The front caster of a 2 kg cleaning robot swivels on this stem. Heights are above the floor.

- Below: the plastic caster cup, with a 3.95 mm hole from z 21.2 to its top at z 28.6. The stem must stay fixed in it.
- Above: a plastic bearing, bore 4.2 mm from z 29.8 to 40.0, with its lower face at z 29.4.
- It turns freely and endlessly, and doesn't drop out when the robot is lifted.
- Vertical load: up to 22 N, 6 mm off the swivel axis.
- Against a sill: 19 N level push at z 9.
- Damp floors and dust.
- 60,000 a year.

A sill gives the worst load: 19 N × 20.4 mm, plus 22 N × 6 mm from the weight, makes 520 N mm at the bearing's foot. A 4 mm stem then sees 520 / 6.28 = 83 MPa, which stainless 304 carries.

The stem is cold headed from wire. One blow forms a collar 6 mm across and 0.8 thick, which sits on the cup at z 28.6 and bears against the bearing's lower face at z 29.4. So it takes the weight and keeps the plastic faces apart. The foot is knurled and presses 7 mm deep into the cup.

The upper part is plain and uses the bearing's whole 10 mm length, which keeps the caster from tilting. A rolled groove, 3.2 mm across at z 40.2, takes a standard clip, 0.6 mm thick, and leaves 0.25 mm of end play.

CAD program (build123d, mm):

```python
"""Caster stem. The knurl on its foot is not drawn."""

from build123d import *

STEM_D = 4
STEM_Z = (21.6, 28.6, 29.4, 40.2, 42)


def outline(*corners):
    """A polygon of corners (x, y), or (x, y, radius) where it is rounded."""
    with BuildSketch() as s:
        Polygon(*[c[:2] for c in corners], align=None)
        for x, y, *radius in corners:
            if radius and radius[0]:
                fillet(s.vertices().sort_by_distance((x, y, 0))[0], radius[0])
    return s.sketch


def turned(*corners):
    """A profile of (r, z), revolved about z; its seam lies toward +y."""
    with BuildPart() as p:
        revolve(Plane.YZ * outline(*corners), Axis.Z)
    return p.part


def solids_of(shapes):
    return [solid for shape in shapes for solid in (solids_of(shape) if isinstance(shape, list) else shape.solids())]


def join(*shapes):
    add(solids_of(shapes))


foot, collar, shoulder, groove, end = STEM_Z
r = STEM_D / 2
with BuildPart() as p:
    join(turned((0, foot), (r - 0.3, foot), (r, foot + 0.3), (r, collar), (3, collar), (3, shoulder), (r, shoulder), (r, groove), (1.6, groove),
                (1.6, groove + 0.65), (r, groove + 0.65), (r, end - 0.3), (r - 0.3, end), (0, end)))

result = p.part
```
